The shoulder of a training robot swings through 145 degrees. A piece that turns with its output shaft must trip a limit switch at each end, hit a fixed stop at least 11 degrees later, and give the home sensor an edge.

Round the joint's axis, with angles from the stop:

- stop: screw head, 10 mm across, at radius 37
- switches: round lever tips, radius 1.7, at ±19.5 degrees, reaching in to radius 37.5; they trip when pressed 0.8 mm and bear 1.6
- sensor at 70 degrees: a fork from radius 34.5 to its floor at 40, with a 4 mm gap

Mid-travel is opposite the stop. The piece is clamped between the shaft's 38 mm end face and the arm by six M6 screws on a 27 mm circle, with 80 kN in all. A 14 mm spigot and a 4 mm dowel, 13.5 mm out, pass through it. The dowel points away from the stop at mid-travel, with screws 30 degrees to either side and 60 apart. The drive can push with 85 N m. One per robot.

All three signals lie in one plane, so one flat plate serves them: a disc with a sector standing out from it. It is laser cut from 3 mm mild steel, drilled and zinc plated. Three millimetres leave 0.5 mm on each side in the sensor's fork.

The sector's radius is 38.9 mm. That presses the levers 1.4 mm and stays 1.1 mm off the fork's floor. The disc's is 30 mm, which passes 2 mm inside the stop's head.

The centre hole is 14.1 mm, so the plate can sit only 0.05 mm off centre, and the most that it presses a lever is 1.45 mm. With a 14.4 mm hole and a 39 mm sector it could sit 0.2 mm off centre and press one lever 1.7 mm, 0.1 mm more than it bears.

The sector spans 175.4 degrees. At each end of travel its edge is then 19.8 degrees from the stop's centre, where it trips the lever; at 20 degrees its rounded corner would press the lever just under 0.8 mm. The head covers 7.8 degrees, so contact comes 12 degrees later.

At the stop, 85 N m gives 2.3 kN. The clamped joint takes it by friction; the dowel only clocks the plate, in a 4.2 mm hole. The screw holes are 6.6 mm. What is left under the shaft's face is about 760 mm², pressed with 105 MPa, which rules out soft aluminium but suits S235.

The part in CadQuery (millimetres):

```python
"""Shoulder cam. z is the joint's axis; x runs through the sector's middle and the dowel, and points away from the stop at mid-travel."""

import math
import cadquery as cq

SHOULDER_SWING = 145
CLEAR = {2: 2.2, 3: 3.4, 4: 4.5, 5: 5.5, 6: 6.6, 8: 9}
CAM_T = 3
HUB_PCD = 27
SPIGOT_R = 7
SWITCHES = dict(rim=39, edge=19.8)


def polar(r, angle):
    return (r * math.cos(math.radians(angle)), r * math.sin(math.radians(angle)))


def ring(count, pcd, first=0):
    return [polar(pcd / 2, first + 360 * k / count) for k in range(count)]


HUB_SCREWS, HUB_DOWEL = ring(6, HUB_PCD, 30), ring(1, HUB_PCD)


def sector_plate(base, rim, half, thickness):
    """A disc with a sector that stands out half degrees to each side of x."""
    sector = (
        cq.Workplane("XY")
        .lineTo(*polar(rim, -half))
        .threePointArc((rim, 0), polar(rim, half))
        .close()
        .extrude(thickness)
        .edges("|Z and (>Y or <Y)")
        .fillet(1.5)
    )
    return cq.Workplane("XY").circle(base).extrude(thickness).union(sector)


swing = SHOULDER_SWING

# The switches stand round the full rim; the sector is 0.1 smaller and the spigot's hole close, to spare the levers
result = (
    sector_plate(SWITCHES["rim"] - 9, SWITCHES["rim"] - 0.1, 180 - swing / 2 - SWITCHES["edge"], CAM_T)
    .faces(">Z")
    .workplane(origin=(0, 0, 0))
    .hole(2 * SPIGOT_R + 0.1)
    .pushPoints(HUB_SCREWS)
    .hole(CLEAR[6])
    .pushPoints(HUB_DOWEL)
    .hole(4.2)
)
```
